A springy sensor strip runs along the back of a little finger and must slide there as the finger bends. This part holds its free end down on the finger's middle segment.

- Datum: the middle joint, x toward the fingertip.
- The finger is 15 to 16 mm thick and gives a little. The next joint is at x 19 mm. Keep to x 3 to 16 mm, so that both joints can fold.
- The strip is 6.35 mm wide and 0.4 mm thick, with a bare end. It slides about 36 mm between a flat hand and a fist.
- In a fist its end comes back to x 8.5 mm, and at least 4 mm must still be held.
- The strip lifts with less than 1 N.
- The wearer puts the part on and sets its size without tools, over a bare, often damp finger.
- One a pair of gloves, ten pairs a year.

Hook-and-loop tape, 1 mm thick, closes on itself and lets the wearer set the size. It is laser cut to length and wound into shape.

The tape is 12 mm wide, nearly all the room between the joints. With its rear edge at x 3.5 mm, 5 mm of strip stays held in a fist.

A plain ring drawn tight would clamp the strip. So the inner radius is 7.2 mm under the finger, snug on the flesh, while the arc over the back is raised by 1.5 mm. With the strip lying 8 mm above the finger's axis, that leaves about 0.1 mm over its edges, where the arc comes lowest.

The end laps the first turn by 100° on the palm side, away from the strip. That is about 14 × 12 = 170 mm² of closure. At an assumed 0.08 N/mm² in shear it holds some 14 N, far above the strip's lift.

The part in OpenSCAD (millimetres):

```openscad
/*
Small loop. Hook-and-loop tape, wound round finger and strip and closed on itself.

The origin is on the finger's axis, in the middle of the tape's width: 9.5 mm from the middle joint. z points out of the finger's back.
*/

$fn = 96;

LOOP_W = 12;
LOOP_T = 1;
LOOP_LAP = 100;
LOOP_GAP = 0.05;
LOOP_RISE = 1.5;
LOOP_R = 7.2;  // as drawn tight on the finger

// Inner radii under the finger, over the strip, and of the end that laps the first turn.
under = LOOP_R;
over = under + (LOOP_T + LOOP_GAP) / 2;
lap = under + LOOP_T + LOOP_GAP;

function arc(centre, r, start, sweep) =
    let (steps = ceil($fn * abs(sweep) / 360))
    [for (i = [0:steps])
        let (a = start + sweep * i / steps)
        centre + r * [cos(a), sin(a)]];

// One face of the tape, from its inner end to its outer end.
function turn(grow) = concat(
    arc([0, 0], under + grow, 0, -180),
    arc([over - under, LOOP_RISE], over + grow, 180, -180),
    arc([0, 0], lap + grow, 0, -LOOP_LAP)
);

function reversed(points) = [for (i = [len(points) - 1:-1:0]) points[i]];

module loop() {
    rotate([90, 0, 90])
        linear_extrude(height = LOOP_W, center = true)
            polygon(concat(turn(0), reversed(turn(LOOP_T))));
}

loop();
```
